Inside a robot's swinging wrist head, a small shaft takes drive from a mitre gear to the reducer that spins the tool, at up to 5100 rpm and 1 N m. Positions run along its axis from the point where the two mitre gears' axes cross. The mitre gear has a 9 mm bore and lies from 8.3 to 16.3 mm; shims of 0.1 to 0.3 mm behind it set its play. Two ball bearings, 12 × 28 × 8 mm, lie side by side from 22 to 38 mm. The reducer's input hub runs from 43 to 58.5 mm and can be made to suit a shaft of 10 mm. The shaft is already held in the head when the reducer goes on from the front, and nothing may then be pressed or hammered. 2000 a year.

Because the reducer comes last and blind, the shaft ends in a spline that slides: module 0.5, 18 teeth, 10 mm across, from 46 to 55.5 mm. It engages the hub over 9.5 mm and leaves the reducer free to find its own place along the axis.

A 15 mm collar between 16.5 and 22 mm gives the shims one shoulder and the bearings the other. Gear and bearings are pressed on at the bench, each from its own end.

Behind the spline a 7.6 mm neck, 8 mm long, lets the hob run out. It is the thinnest section, and 1 N m gives it 16 × 1000 / (π × 7.6³) = 12 MPa.

The shaft is turned from 42CrMo4, which hobs cleanly and stands the spline's sliding wear. Its seats are ground, 0.01 mm over size for the bearings and 0.02 mm for the gear.

The part in CadQuery (millimetres):

```python
"""A6 shaft."""

import math
import cadquery as cq

HAND = 80
GEAR_A6_HUB_FROM, GEAR_A6_BORE = 9.5, 10
SPLINE, SPLINE_PLAY, SPLINE_NECK = (0.5, 18), 0.03, (7.6, 8)  # the A6 shaft slides in its wave generator: module and teeth; the hob's run-out behind them, diameter and length
BEARING_6001 = (12, 28, 8)
A6_BEARINGS = 22
BEVEL_FRONT = 8.3
BEVEL_MOUNT = 16.3
BEVEL_BORE = 9
SHIM = (9.1, 13, 0.2)
BEARING_FIT = 0.01
TIGHT = 0.02
A6_COLLAR = 15
TOOL_T = 12
EDGE = 0.3


def rod(d, start, end):
    """A round bar along Z."""
    return cq.Workplane("XY", origin=(0, 0, start)).circle(d / 2).extrude(end - start)


def involute(plane, module, teeth, thin, tip=1.1, root=1.25):
    """A wire with spur teeth of 20 degrees, one of them on +x. thin comes off each tooth's thickness; tip and root are in modules."""
    pitch = module * teeth / 2
    base, low, high = pitch * math.cos(math.radians(20)), pitch - root * module, pitch + tip * module

    def unwound(r):
        a = math.acos(min(base / r, 1))
        return math.tan(a) - a

    def spread(r):
        angle = (math.pi * module / 2 - thin) / (2 * pitch) + unwound(pitch) - unwound(r)
        return angle + (0.2 * module / low if r == low and root > 1 else 0)  # the hob rounds the root

    def point(r, a):
        return cq.Vector(r * math.cos(a), r * math.sin(a))

    radii = [low + (high - low) * k for k in (0, 0.12, 0.3, 0.5, 0.75, 1)]
    flanks = [
        [point(r, 2 * math.pi * k / teeth + side * spread(r)) for r in radii[::-side]]
        for k in range(teeth)
        for side in (-1, 1)
    ]
    wire = plane.moveTo(flanks[0][0].x, flanks[0][0].y)
    for flank, following in zip(flanks, flanks[1:] + flanks[:1]):
        a, b = flank[-1], following[0]
        wire = wire.spline(flank[1:], includeCurrent=True).threePointArc((a + b).normalized() * a.Length, b)
    return wire.close()


A6_OUTPUT = HAND - TOOL_T
A6_BEARINGS_END = A6_BEARINGS + 2 * BEARING_6001[2]
PINION_BEARINGS = BEVEL_MOUNT + SHIM[2]
A6_SHAFT_END = A6_OUTPUT - GEAR_A6_HUB_FROM - 3
SPLINE_START = A6_BEARINGS_END + SPLINE_NECK[1]

stub = rod(BEVEL_BORE + TIGHT, BEVEL_FRONT, PINION_BEARINGS).faces("<Z").edges().chamfer(EDGE)
collar = rod(A6_COLLAR, PINION_BEARINGS, A6_BEARINGS).faces("|Z").edges().chamfer(EDGE)
seat = rod(BEARING_6001[0] + BEARING_FIT, A6_BEARINGS, A6_BEARINGS_END).faces(">Z").edges().chamfer(EDGE)
neck = rod(SPLINE_NECK[0], A6_BEARINGS_END, SPLINE_START)

teeth = involute(cq.Workplane("XY", origin=(0, 0, SPLINE_START)), *SPLINE, SPLINE_PLAY).extrude(A6_SHAFT_END - SPLINE_START)
spline = rod(GEAR_A6_BORE, SPLINE_START, A6_SHAFT_END).faces(">Z").edges().chamfer(EDGE).intersect(teeth)

result = stub.union(collar).union(seat).union(neck).union(spline)
```
